- Closes the open end of a deck rail on a greenhouse carrier, so that dirt and splashes stay out.
- The rail is a 60 × 60 mm steel tube with a 4 mm wall: the opening is 52 mm square with 4 mm corner radii.
- The closure may not stand proud of the tube's end, because at the front an angle is welded across part of it.
- No load beyond handling. The rail drains through holes of its own, so this joint need not hold pressure.
- Humid, with fertiliser in the water.
- Four per carrier, 600 a year.

A plate laid over the end would stand proud, so this one sits inside the tube, flush with the end, and is welded round its edge. The bead itself stands proud, so at the front it is ground flush before the angle goes on. S235 matches the rail.

It is 50.3 mm square, 0.3 mm smaller than the smallest opening. With the usual tolerances of 0.6 mm on the outside and 0.4 mm on the wall, the opening can be as small as 59.4 − 2 × 4.4 = 50.6 mm, and a plate of 51.7 mm, which suits the nominal opening, would then be 1.1 mm too large. The price is a wider gap: 0.85 mm on each side in a nominal tube, and 1.55 mm in the largest, whose opening is 60.6 − 2 × 3.6 = 53.4 mm. The weld bridges that, since a butt weld in 3 mm plate takes a gap of up to about the plate's thickness; the plate is tacked in the middle of the opening, so that the gap is even. A weld seam inside the tube is ground off over the last 3 mm. The corners have a radius of 5, not the tube's nominal inner radius of 4: the tube's outer corners may be as round as 2.4 times the wall, or 9.6 mm, which leaves 9.6 − 4.4 = 5.2 mm inside, and a plate with the smaller radius would jam there. The weld closes the corners too, where the gap is 1.6 mm in a nominal tube and about 3 mm at most. Nothing loads it, and 3 mm is enough to take the weld without burning through.

Laser cutting gives the outline in one pass with no further work. The plate is coated together with the frame.

The model, in build123d:

```python
"""Rail end plate."""

import math
from build123d import *

RAIL = 60
RAIL_WALL = 4
RAIL_TOL, WALL_TOL = 0.6, 0.4  # the tube's usual tolerances
CORNER_R = 5  # clears the roundest corners inside the tube
END_PLATE_T = 3
WELD_GAP = 0.3
X = Vector(1, 0, 0)
Y = Vector(0, 1, 0)


def sketch(corners, plane=Plane.XY):
    """A face through corners (u, v), or (u, v, radius) where the corner is round."""
    runs = []
    for before, here, after in zip([corners[-1], *corners], corners, [*corners[1:], corners[0]]):
        p = Vector(*here[:2])
        a, b = (Vector(*before[:2]) - p).normalized(), (Vector(*after[:2]) - p).normalized()
        r, half = here[2] if len(here) > 2 else 0, math.radians(a.get_angle(b)) / 2
        runs.append([p + a * (r / math.tan(half)), p + (a + b).normalized() * (r / math.sin(half) - r), p + b * (r / math.tan(half))] if r else [p])
    edges = []
    for run, following in zip(runs, [*runs[1:], runs[0]]):
        if len(run) == 3:
            edges.append(Edge.make_three_point_arc(*run))
        if (following[0] - run[-1]).length > 1e-6:
            edges.append(Edge.make_line(run[-1], following[0]))
    return plane * Face(Wire(edges))


def prism(corners, plane, start, end, mode=Mode.ADD):
    """Extrudes a sketch along its plane's normal."""
    extrude(sketch(corners, plane.offset(start)), end - start, dir=plane.z_dir, mode=mode)


def oblong(w, h, r=0, at=(0, 0)):
    return [(at[0] + a * w / 2, at[1] + b * h / 2, r) for a, b in ((1, 1), (-1, 1), (-1, -1), (1, -1))]


def about(size, at=0):
    return at - size / 2, at + size / 2


FRONT = Plane((0, 0, 0), X, -Y)  # u = x, v = z, normal toward the nose
# the tube with the smallest opening, so that the plate enters every one
w = RAIL - RAIL_TOL
h = RAIL - RAIL_TOL
wall = RAIL_WALL + WALL_TOL

with BuildPart() as part:
    prism(oblong(w - 2 * wall - WELD_GAP, h - 2 * wall - WELD_GAP, CORNER_R), FRONT, *about(END_PLATE_T))

result = part.part
```
